In a robot's wrist, a spur gear passes the drive of the tool axis from a central shaft to a side shaft. Levels run along the side shaft from the face of its ball bearing.

- Mate: module 1.5, 43 teeth, 25° pressure angle, 67.5 mm away, teeth from 5 to 18 mm.
- Shaft: 20.012 mm, as under the bearing, with a 6 × 6 × 28 mm key. It ends at 32.5 mm with an M8 thread, and a 24 mm washer presses on the gear.
- Bearing 6004: only its inner ring may be touched.
- Room: a round pocket of 78 mm, shared with the mate's. Two screws with 15 mm washers, 26 mm from the shaft's axis, hold the bearing's outer ring and stand 3.95 mm off its face. A second gear, 67.5 mm over its tips, turns on the mate's axis from 20 to 33 mm.
- Torque 7 N m, 11 N m at peak, both ways, up to about 1,150 rpm, in oil.
- Play in the mesh about 0.03 mm, to be kept for life.
- The gear must come off without a press.
- 400 a year.

The distance settles the teeth: 2 × 67.5 / 1.5 = 90 in all, less the mate's 43, leaves 47. The gear is then 73.5 mm over its tips, which clears the pocket by 2.25 mm all round.

The load is light. 11 N m gives 312 N at the teeth and about 370 MPa on the flanks. Keeping 0.03 mm of play for life is the harder demand, so the gear is hobbed from 16MnCr5 and case-hardened against wear. Hardening can warp the teeth by as much as the play, so their flanks are ground afterwards, and gear and mate are paired by their measured tooth thickness. Its teeth are 13 mm wide, like the mate's.

The hub runs from the bearing to just past the shaft's end, 33 mm, so the washer clamps the gear and not the shaft. At the bearing it is 28 mm across and touches the inner ring only. Beyond the teeth it is 32 mm.

The bore is ground to 20.02 mm, 0.008 mm over the shaft, so the gear slides on by hand. A broached keyway, 6 mm wide, takes the torque.

The keyway's corners leave the 28 mm hub only 0.85 mm of wall, and 0.35 mm at its chamfered end. A case 0.3 mm deep from both sides would make that end brittle right through. Hub, bore and keyway are therefore covered with paste during carburising, so that only the teeth take the case and the thin wall stays tough. The key then bears on a keyway without a case, but even at 11 N m it presses there with only about 20 MPa.

The model, in build123d:

```python
"""Turn side gear. z runs along the shaft toward the bearing, whose face is at 656; the gear's free end is at 623."""

import math
from collections import namedtuple
from build123d import *

O = (0, 0)
CUT = Mode.SUBTRACT
LEAD_IN = 0.5
LAND_LEAD, LAND_ROOM = (1, 30), 50  # for a cut of the kind "land", which leaves a collar standing: its lead-in, radial depth and angle; how much wider than the collar the room round it is; not used here
DRILL_POINT, JIG_POINT = 0.182, 0.3  # length of a 140 degree point, in diameters; that of the 118 degree point under reamed holes over 12
PAIRED = 0.015
Gear = namedtuple("Gear", "module teeth shift play pressure relief", defaults=[0, PAIRED, 25, 0])  # relief: the lead correction; a tooth is ground this much thinner at the level where the teeth end; none here
Bearing = namedtuple("Bearing", "kind number bore outside width")


def polar(radius, angle, about=O):
    return (about[0] + radius * math.cos(math.radians(angle)), about[1] + radius * math.sin(math.radians(angle)))


def tip(gear):
    return gear.module * (gear.teeth + 2 + 2 * gear.shift)


def stepped(outside, inside=()):
    """The (r, z) section of a turned piece. outside: z, diameter, z, ..., z; inside: diameter, z, ..., diameter. Every outer corner has a lead-in."""
    def wall(sizes):
        return [(sizes[k] / 2, sizes[k + j]) for k in range(1, len(sizes), 2) for j in (-1, 1)]

    corners = wall(outside) + wall((outside[0], *(inside or (0,)), outside[-1]))[::-1]
    section = []
    for a, b, c in zip(corners[-1:] + corners, corners, corners[1:] + corners[:1]):
        convex = (b[0] - a[0]) * (c[1] - b[1]) > (b[1] - a[1]) * (c[0] - b[0])
        if convex and b[0] and min(math.dist(a, b), math.dist(b, c)) > 2.4 * LEAD_IN:
            section += [tuple(u + (v - u) * LEAD_IN / math.dist(b, p) for u, v in zip(b, p)) for p in (a, c)]
        else:
            section.append(b)
    return section


def level(axis, height):
    """The sketch plane across an axis: (y, z) across X, (x, z) across Y, (x, y) across Z."""
    if isinstance(axis, Plane):
        return axis.offset(height)
    return {"X": Plane.YZ.offset(height), "Y": Plane.XZ.offset(-height), "Z": Plane.XY.offset(height)}[axis]


SIDE_GEAR = Gear(1.5, 47)
BALL_20 = Bearing("ball", "6004", 20, 42, 12)
WRIST_FLOOR = 656
FRONT_PLANE = {5: (623, 636), 6: (638, 651)}
SIDE_END = FRONT_PLANE[5][0]
SIDE_KEYWAY = (6, 12.8)
SIDE_BORE = BALL_20.bore + 0.02
SIDE_GEARS = {5: stepped((SIDE_END, tip(SIDE_GEAR), FRONT_PLANE[5][1], 32, WRIST_FLOOR - 2, 28, WRIST_FLOOR), (SIDE_BORE,)),
              6: stepped((SIDE_END, 32, FRONT_PLANE[6][0], tip(SIDE_GEAR), FRONT_PLANE[6][1], 28, WRIST_FLOOR), (SIDE_BORE,))}


def along(axis):
    return level(axis, 1).origin - level(axis, 0).origin


def spot(axis, point, height, way=1):
    plane = level(axis, height)
    return Plane(plane.from_local_coords(point), plane.x_dir, along(axis) * math.copysign(1, way)).location


def outline(corners, radius=0):
    """A polygon of corners (x, y) or (x, y, radius)."""
    points, bends = [Vector(p[:2]) for p in corners], []
    for a, b, c, corner in zip(points[-1:] + points, points, points[1:] + points[:1], corners):
        r = corner[2] if len(corner) > 2 else radius
        u, v = (a - b).normalized(), (c - b).normalized()
        half = math.radians(u.get_angle(v)) / 2
        bends.append([b + u * (r / math.tan(half)), b + (u + v).normalized() * (r / math.sin(half) - r), b + v * (r / math.tan(half))] if r else [b])
    edges = []
    for bend, following in zip(bends, bends[1:] + bends[:1]):
        if len(bend) > 1:
            edges.append(Edge.make_three_point_arc(*bend))
        edges.append(Edge.make_line(bend[-1], following[0]))
    return Face(Wire(edges))


def box(x0, x1, y0, y1, radius=0):
    return outline([(x0, y0), (x1, y0), (x1, y1), (x0, y1)], radius)


def teardrop(a, ra, b, rb):
    """Two circles and the tangents between them."""
    way = math.degrees(math.atan2(b[1] - a[1], b[0] - a[0]))
    spread = math.degrees(math.acos((ra - rb) / math.dist(a, b)))
    p, q = [polar(ra, way + t, a) for t in (spread, 180, -spread)], [polar(rb, way + t, b) for t in (-spread, 0, spread)]
    return Face(Wire([Edge.make_three_point_arc(*p), Edge.make_line(p[2], q[0]), Edge.make_three_point_arc(*q), Edge.make_line(q[2], p[0])]))


def curved_slot(radius, start, end, width):
    a, b = ([polar(radius + s * width / 2, angle) for angle in (start, (start + end) / 2, end)] for s in (-1, 1))
    tips = [polar(width / 2, angle + turn, polar(radius, angle)) for angle, turn in ((start, -90), (end, 90))]
    return Face(Wire([Edge.make_three_point_arc(*points) for points in ((a[0], tips[0], b[0]), b, (b[2], tips[1], a[2]), a[::-1])]))


def slab(sketch, start, end, axis="Z", mode=Mode.ADD, blend=(0, 0), taper=0):
    """Extrudes a sketch between two levels; taper drafts it toward the end, blend rounds its edges at the start and the end."""
    way = along(axis) * math.copysign(1, end - start)
    with BuildPart(mode=Mode.PRIVATE) as block:
        extrude(level(axis, start) * sketch, abs(end - start), dir=way)
        if taper:
            draft([f for f in block.faces() if abs(f.normal_at().dot(way)) < 0.5], Plane(level(axis, start).origin, z_dir=way), taper)
        for last, radius in zip((0, -1), blend):
            if radius:
                fillet(block.faces().sort_by(Axis((0, 0, 0), way))[last].edges(), radius)
    add(block.part, mode=mode)


def turned(section, axis="Z", at=O, mode=Mode.ADD):
    with BuildPart(mode=Mode.PRIVATE) as one:
        revolve(Plane.XZ * outline(section), Axis.Z)
    add(spot(axis, at, 0) * one.part, mode=mode)


def machine(cuts):
    """Takes holes, threads, recesses, seats and keyseats out of the piece in hand."""
    for cut in cuts:
        r, depth = cut.d / 2, abs(cut.end - cut.start)
        if cut.kind == "face":
            continue
        if cut.kind == "slot":
            slab(teardrop(cut.points[0], r, cut.points[1], r), cut.start, cut.end, cut.axis, CUT)
            continue
        if cut.kind == "arc":
            slab(curved_slot(*cut.extra, cut.d), cut.start, cut.end, cut.axis, CUT)
            continue
        if cut.kind == "tap":
            core, under = cut.d - cut.extra, depth + 2 * cut.extra
            wall = [(r, 0), (r, -depth), (core / 2, -depth), (core / 2, -under), (0, -under - DRILL_POINT * core)]
        elif cut.kind == "ream":
            wall = [(r, 0), (r, -depth), (r - 0.03, -depth), (r - 0.03, -depth - 1), (0, -depth - 1 - (JIG_POINT if cut.d > 12 else DRILL_POINT) * (cut.d - 0.2))]
        elif cut.kind == "drill":
            wall = [*([(cut.extra / 2, 0), (r, r - cut.extra / 2)] if cut.extra else [(r, 0)]), (r, -depth), (0, -depth - DRILL_POINT * cut.d)]
        elif cut.kind == "land":
            rim, lead = r + LAND_ROOM / 2, LAND_LEAD[0]
            turned([(r - lead, cut.start), (rim, cut.start), (rim, cut.end), (r, cut.end), (r, cut.start - lead / math.tan(math.radians(LAND_LEAD[1])))], cut.axis, *cut.points, CUT)
            continue
        elif cut.kind == "seat":
            wall = [(r + LEAD_IN, 0), (r, -LEAD_IN), (r, -depth), (0, -depth)]
        else:
            wall = [(r, 0), (r, -depth), (cut.extra / 2, -depth)]
        with BuildPart(mode=Mode.PRIVATE) as tool:
            revolve(Plane.XZ * outline([(wall[-1][0], 0), *wall]), Axis.Z)
        add([spot(cut.axis, p, cut.start, cut.start - cut.end) * tool.part for p in cut.points], mode=CUT)


def flank(gear, teeth=None):
    """(radius, half the tooth's angle) at the root and at points of the involute, three for each arc."""
    m, z, pressure = gear.module, teeth or gear.teeth, math.radians(gear.pressure)
    base, foot, top = m * z / 2 * math.cos(pressure), m * (z / 2 - 1.25 + gear.shift), m * (z / 2 + 1.02 + gear.shift)

    def half(r):
        roll = math.acos(min(base / r, 1))
        return math.degrees((math.pi / 2 + 2 * gear.shift * math.tan(pressure) - gear.play / m) / z + math.tan(pressure) - pressure - math.tan(roll) + roll)

    low, count = max(base, foot), 4 if z < 30 else 2
    return [(r, half(r)) for r in (foot, *(low + (top - low) * (k / count) ** (1.5 if z < 30 else 1) for k in range(count + 1)))]


def flank_edges(points):
    foot = [Edge.make_line(*points[:2])] if math.dist(*points[:2]) > 0.001 else []
    return [*foot, *(Edge.make_three_point_arc(*points[k:k + 3]) for k in range(1, len(points) - 2, 2))]


def tooth_outline(gear):
    shape, step, edges = flank(gear), 360 / gear.teeth, []
    for k in range(gear.teeth):
        before, after, following = ([polar(r, n * step + s * a) for r, a in shape] for n, s in ((k, -1), (k, 1), (k + 1, -1)))
        edges += [*flank_edges(before), Edge.make_line(before[-1], after[-1]), *flank_edges(after)[::-1], Edge.make_line(after[0], following[0])]
    return Wire(edges)


def cut_teeth(gear, start, end):
    """Involute spur teeth, one of them on +x."""
    if gear.relief:
        ends = [Pos(0, 0, z) * tooth_outline(gear._replace(play=gear.play + less)) for z, less in ((start, 0), (end, gear.relief))]
        add(Solid.make_cylinder(tip(gear) / 2 + 1, end - start, level("Z", start)) - Solid.make_loft(ends, ruled=True), mode=CUT)
    else:
        slab(Face(Wire.make_circle(tip(gear) / 2 + 1), [tooth_outline(gear)]), start, end, mode=CUT)


section = SIDE_GEARS[6]
cuts = ()
teeth = (SIDE_GEAR, *FRONT_PLANE[6])  # only these take the case: hub, bore and keyway are covered with paste during carburising
keyway = SIDE_KEYWAY

with BuildPart() as piece:
    turned(section)
    machine(cuts)
    if keyway:
        slab(box(0, keyway[1], -keyway[0] / 2, keyway[0] / 2), min(p[1] for p in section), max(p[1] for p in section), mode=CUT)
    if teeth:
        cut_teeth(*teeth)

result = piece.part
```
